At 1.09 m from the centre line, the wing of an unmanned aeroplane changes from its main spar to a lighter outer one, and a rib must hold both there. In the rib's plane, x runs aft from the main spar and z up from the chord line. The main spar, 30 mm square, is centred at z 13.5; the outer, 20 mm square, at x 56, z 8.5; both are turned 2° to the chord, and the outer one sweeps 4° aft. A plywood wedge bonded between the spars, which ends 2.5 mm inboard of the rib, passes the outer wing's bending from one to the other. The profile runs from x -90 to 348, with skins of 1.4 mm above and 0.95 below, and a web closes it at x 264. Three upright stringers, 1.5 mm thick, cross at x -23, 93 and 154, and a 4 mm lead at x 170. The plastic skins creep up to 2 mm along the spars with temperature. At 3.8 g the rib collects about 100 N of lift. Sixty a year.

This rib has to be fast to the skins yet free on the spars, since a rib glued to both would tear one bond as the skins grow. So the spar holes have play: 30.3 mm square for the main spar, 20.6 × 20.3 for the outer. The lift still gets across by contact.

It is laser-cut from 4 mm birch plywood, whose edge glues well to the skins. The main spar's hole leaves only 4.2 mm of wood below its front corner and 4.4 mm above, which is the narrowest place. The 100 N is small enough for that.

The stringers drop in from above, so their 2.1 mm slots end at the profile's mean line and the lower half stays whole. The nose steps in to pass under the strip that backs the leading edge's seam. A 12 mm hole takes the lead.

The model, in build123d:

```python
"""Rib 5, lying flat: x runs aft, y up from the chord line (the brief's z), and z through the plywood from its outboard face."""

import math
from build123d import *

BOND = 0.15
RIM = 0.08  # half the bond line between the upper and lower skins
PLY = 4
SPAR_X, SPAR_Z, DIHEDRAL, INCIDENCE, CHORD_DROP = 940, 250, 1.5, 2, 13.5
ROOT = 90
KINK = 1300
LEADING = (-190, 0.092, 0.175)  # at the centre line; sweep inside and outside the kink
TRAILING = (291, 0.052)
HALF_THICKNESS, CAMBER = 0.051, 0.033  # shares of the chord
WING_WALL = {1: 1.4, -1: 0.95}  # upper and lower skin
NOSE_STRIP = (0.8, 13)  # laps the skins' seam at the leading edge, by 15 or more on each: thickness, depth
WEB_T = 1.5
STRINGERS = [(1, 8, -128, 62), (1, 3, -74, -49), (1, 4, -24, -24), (5, 7, 36, 74), (1, 8, 42, 135), (1, 8, 103, 195)]
MAIN_SPAR = (30, 3, 1089)  # square tube: size, wall, outer end
OUTER_SPAR = (20, 1.5, 852, 1972, 40, 4)  # square tube: size, wall, inner and outer end, x at the inner end, sweep
OUTER_SPAR_DROP = 7
RIB_Y = (91, 340, 600, 853, 1085, 1373, 1640, 1899)
WING_PINS_X, WING_PIN = (-140, 196), 8
WING_LEAD_X, WING_LEAD_SWEEP = 150, 0.02
AILERON = (860, 1891, 72, 8.3)  # inner and outer end, chord behind the hinge, nose radius
HINGE_ROD = 3


def sin(degrees):
    return math.sin(math.radians(degrees))


def cos(degrees):
    return math.cos(math.radians(degrees))


def tan(degrees):
    return math.tan(math.radians(degrees))


def facing(at, way, x=None):
    """The place at a point, with its z along way."""
    return Location(Plane(at, x_dir=x, z_dir=way))


def spot(place, *local):
    return (place * Pos(*local)).position


def heading(place, *local):
    return spot(place, *local) - place.position


def smooth(points):
    return Edge.make_spline(points, parameters=list(range(len(points))))


def closed(curve, *corners):
    """A curve, closed by straight lines through the corners."""
    path = [curve @ 1, *corners, curve @ 0]
    return Wire([curve, *(Edge.make_line(a, b) for a, b in zip(path, path[1:]))])


SPAR_FRAME = Pos(SPAR_X, 0, SPAR_Z) * Rot(DIHEDRAL, 0, 0)
WING_FRAME = SPAR_FRAME * Pos(0, 0, -CHORD_DROP) * Rot(0, INCIDENCE, 0)


def leading(y):
    return LEADING[0] + LEADING[1] * min(y, KINK) + LEADING[2] * max(y - KINK, 0)


def trailing(y):
    return TRAILING[0] + TRAILING[1] * y


def thickness_at(u):
    """The four-digit NACA thickness form, 1 at its thickest."""
    return 10 * (0.2969 * u ** 0.5 - 0.126 * u - 0.3516 * u ** 2 + 0.2843 * u ** 3 - 0.1036 * u ** 4)


def camber_at(u):
    """The mean line's form: 1 at a quarter of the chord, and level at the trailing edge."""
    return 256 / 27 * u * (1 - u) ** 3


def share(y, x):
    return (x - leading(y)) / (trailing(y) - leading(y))


def mean_line(y, x):
    return (trailing(y) - leading(y)) * CAMBER * camber_at(share(y, x))


def wing_height(y, u, way):
    """The height of the upper (way 1) or lower (-1) surface over the chord, at the share u of it."""
    return (trailing(y) - leading(y)) * (CAMBER * camber_at(u) + way * HALF_THICKNESS * thickness_at(u)) + way * (WING_WALL[way] + RIM + 0.1) * u


def wing_point(y, u, way, less=0):
    """A point of a surface, less inside it."""
    point = lambda u: Vector(leading(y) + (trailing(y) - leading(y)) * u, y, way * RIM * (1 - u) + wing_height(y, u, way))
    along = (point(u + 1e-5) - point(u)).normalized() * way if u else Vector(0, 0, 1)
    return point(u) + Vector(along.Z, 0, -along.X) * less


def wing_line(y, way, less=0, until=None, count=16):
    """Points of a surface at y from the nose aft."""
    return [wing_point(y, (k / count) ** 2 * (share(y, until) if until else 1), way, less) for k in range(count + 1)]


def wing_lead(y):
    """Where the aileron servo's lead runs: x, y, z."""
    x = WING_LEAD_X + WING_LEAD_SWEEP * (y - ROOT)
    return x, y, mean_line(y, x)


HINGE_SWEEP = math.degrees(math.atan(TRAILING[1]))
WEB_X = -AILERON[3] - 1  # rear face of the web, from the hinge


def hinge_at(y):
    """On the aileron's hinge line, in the wing's frame: x aft, y along the hinge."""
    return Pos(trailing(y) - AILERON[2] / cos(HINGE_SWEEP), y, 0) * Rot(0, 0, -HINGE_SWEEP)


def nose_points(y, less):
    """Round the leading edge from the upper skin to the lower, less inside their bond line."""
    upper, lower = (wing_line(y, way, WING_WALL[way] + BOND + less, leading(y) + 2 * NOSE_STRIP[1], 7) for way in (1, -1))
    return upper[:0:-1] + [Vector(upper[0].X, y, 0)] + lower[1:]


SPAR_IN_WING = WING_FRAME.inverse() * SPAR_FRAME


def outer_spar_x(y):
    return OUTER_SPAR[4] + (y - OUTER_SPAR[2]) * tan(OUTER_SPAR[5])


def stringer_place(number):
    first, last, x0, x1 = STRINGERS[number - 1]
    way = Vector(x1 - x0, RIB_Y[last - 1] - RIB_Y[first - 1]).normalized()
    return facing((x0, RIB_Y[first - 1] + PLY / 2, 0), (way.Y, -way.X, 0), way) * Pos(0, 0, -WEB_T / 2)


def stringer_crossing(number, y):
    """Where a stringer's middle passes y: along it, and x."""
    place = stringer_place(number) * Pos(0, 0, WEB_T / 2)
    along = (y - place.position.Y) / heading(place, 1, 0, 0).Y
    return along, spot(place, along, 0, 0).X


number = 5

y = RIB_Y[number - 1] + PLY
hinge, in_bay = hinge_at(y - PLY / 2).position.X, AILERON[0] < y < AILERON[1]
end = hinge + WEB_X - WEB_T - BOND - 0.15 if in_bay else trailing(y) - 28
upper, lower = ([Vector(p.X, p.Z) for p in wing_line(y, way, WING_WALL[way] + BOND, end)] for way in (1, -1))
with BuildPart() as part:
    with BuildSketch():
        add(Face(closed(smooth(upper[:0:-1] + [Vector(upper[0].X, 0)] + lower[1:]))))
        with Locations((leading(y) + NOSE_STRIP[1] + 0.6, 0)):  # its nose steps in under the nose strip
            Rectangle(30, 40, align=(Align.MAX, Align.CENTER), mode=Mode.SUBTRACT)
        add(Face(closed(smooth([Vector(p.X, p.Z) for p in nose_points(y, NOSE_STRIP[0] + BOND)[::-1]]))))
        if number == 6:
            with Locations(((end + hinge) / 2, 0)):
                SlotCenterToCenter(hinge - end, 10)
        if y <= MAIN_SPAR[2]:
            with Locations((-CHORD_DROP * sin(INCIDENCE), CHORD_DROP)):
                Rectangle(MAIN_SPAR[0] + 0.3, MAIN_SPAR[0] + 0.3, rotation=INCIDENCE, mode=Mode.SUBTRACT)
        if y > OUTER_SPAR[2]:
            at = spot(SPAR_IN_WING, outer_spar_x(y - PLY / 2), y, -OUTER_SPAR_DROP)
            with Locations((at.X, at.Z)):
                Rectangle(OUTER_SPAR[0] + 0.6, OUTER_SPAR[0] + 0.3, rotation=INCIDENCE, mode=Mode.SUBTRACT)
        if number in (4, 6, 8):
            with Locations((hinge, 0)):
                Circle(HINGE_ROD / 2 + 0.2, mode=Mode.SUBTRACT)
        if number == 1:
            with Locations(*[(x, mean_line(ROOT, x)) for x in WING_PINS_X]):
                Circle(WING_PIN / 2 + 0.1, mode=Mode.SUBTRACT)
        if number < 6:
            with Locations(wing_lead(y - PLY if number > 1 else ROOT)[::2]):
                Circle(6, mode=Mode.SUBTRACT)
        for x in [stringer_crossing(k, y - PLY / 2)[1] for k, (first, last, _, _) in enumerate(STRINGERS, 1) if first < number < last]:
            with Locations((x, mean_line(y, x))):
                Rectangle(WEB_T + 0.6, 40, align=(Align.CENTER, Align.MIN), mode=Mode.SUBTRACT)
    extrude(amount=PLY)

result = part.part
```
